In each hip and knee of an exoskeleton, the hub carries torque from a crown gear to the plate from which the joint hangs, and two strain gauges on it must read that torque: 35 N m at the peak and 50 as a rare overload. From the outer face of the bearing's inner ring (30 mm bore, 10 wide) as datum, the plate's spigot ends 3.4 mm below, with screw holes for M5 at 30, 150, 210 and 330 degrees on a 22 mm circle, a 3 mm dowel at 270 degrees, radius 11.5, and a 5.5 mm cable hole at 90 degrees, radius 11; the gear sits at +19.3 on a 0.3 mm shim, with a 14 mm bore, six M5 holes on 22 mm from 0 degrees and a 3 mm dowel at 90, radius 11.5. A ribbon cable 7.2 mm high coils round the hub, a ring magnet of 34 mm bore sits at +1 to +5, there is grease beyond the gear's side, and 200 hubs are needed a year.

The gauges need a part that twists evenly, and screws running through it would spoil that. So the hub is a plain tube between two flanges, each with its own threads. I turn it from heat-treated 42CrMo4 and drill it from both ends.

The tube is 15 mm outside and 12 inside. At 35 N m the shear is 35,000 x 7.5 / 2,934 = 89 MPa, which gives the gauges about 550 microstrain; at 50 N m it is 128 MPa, easy for this steel. The waist is 9.4 mm long, enough for the ribbon on edge.

The lower flange enters the bearing by 3 mm and stops 0.4 mm short of the plate, so the screws clamp the inner ring first. Above the ring it grows to 34 mm for the magnet. A 14 mm pilot centres the gear. The bore is blind at the gear's end, so no grease reaches the cable through it. The gear's six screw holes and its dowel hole do run through the upper flange to the waist: thread lock on the screws seals the first, and the dowel is pressed into the last.

The part in CadQuery (millimetres):

```python
"""Output hub. A torque tube between two flanges: the plate is screwed to the lower one, the crown to the upper.

z runs from the plate toward the crown; the datum, the outer face of the bearing's inner ring, lies at z = 17 (BEARING_TOP).
"""

import math
import cadquery as cq

LEAD_IN = 0.4
BEARING_ID = 30
BEARING_W = 10
BEARING_Z = 7
BEARING_TOP = BEARING_Z + BEARING_W
HUB_D, HUB_BORE, HUB_SPIGOT, HUB_PILOT_D, HUB_PILOT_H, HUB_PCD, HUB_DOWEL_R = 34, 12, 3, 14, 2.5, 22, 11.5
HUB_FOOT = BEARING_TOP - HUB_SPIGOT
WAIST_D = 15
WAIST_Z = 22.4
WAIST_TOP = 31.8
WAIST_RUN = 0.6
CABLE_WAY_Y = 11
CABLE_WAY_D = 5.5
CROWN_WEB_Z = 36.3
SHIM_T = 0.3  # nominal; the crown's and the pinion's shim are picked from 0.1 to 0.5 to set backlash and contact
HUB_TOP = CROWN_WEB_Z - SHIM_T


def polar(r, degrees):
    return r * math.cos(math.radians(degrees)), r * math.sin(math.radians(degrees))


def ring_of(diameter, count, start=0):
    return [polar(diameter / 2, start + 360 * k / count) for k in range(count)]


def drill(points, diameter, z0, z1):
    return cq.Workplane("XY", origin=(0, 0, z0)).pushPoints(points).circle(diameter / 2).extrude(z1 - z0)


HUB_SCREWS, PLATE_SCREWS = ring_of(HUB_PCD, 6), [polar(HUB_PCD / 2, a) for a in (30, 150, 210, 330)]
CROWN_DOWEL, PLATE_DOWEL, CABLE_WAY = (0, HUB_DOWEL_R), (0, -HUB_DOWEL_R), (0, CABLE_WAY_Y)


def hub_profile():
    """The bore is blind, so that no grease gets through."""
    r, pilot, bore, c = BEARING_ID / 2, HUB_PILOT_D / 2, HUB_BORE / 2, LEAD_IN
    top, floor = CROWN_WEB_Z + HUB_PILOT_H, WAIST_TOP + 1
    return [(0, floor), (bore, floor), (bore, HUB_FOOT), (r - c, HUB_FOOT), (r, HUB_FOOT + c), (r, BEARING_TOP), (HUB_D / 2, BEARING_TOP),
            (HUB_D / 2, WAIST_Z), *waist_profile(), (HUB_D / 2, WAIST_TOP), (HUB_D / 2, HUB_TOP - c),
            (HUB_D / 2 - c, HUB_TOP), (pilot, HUB_TOP), (pilot, top - c), (pilot - c, top), (0, top)]


def waist_profile():
    r = WAIST_D / 2
    return [(r + WAIST_RUN, WAIST_Z), (r, WAIST_Z + WAIST_RUN), (r, WAIST_TOP - WAIST_RUN), (r + WAIST_RUN, WAIST_TOP)]


hub = (
    cq.Workplane("XZ")
    .polyline(hub_profile())
    .close()
    .revolve(360, (0, 0), (0, 1))
    .cut(drill(HUB_SCREWS, 5, WAIST_TOP, HUB_TOP))
    .cut(drill([CROWN_DOWEL], 2.98, WAIST_TOP, HUB_TOP))
    .cut(drill(PLATE_SCREWS, 5, HUB_FOOT, WAIST_Z))
    .cut(drill([CABLE_WAY], CABLE_WAY_D, HUB_FOOT, WAIST_Z))
    .cut(drill([PLATE_DOWEL], 3.02, HUB_FOOT, HUB_FOOT + 6))
)

result = hub
```
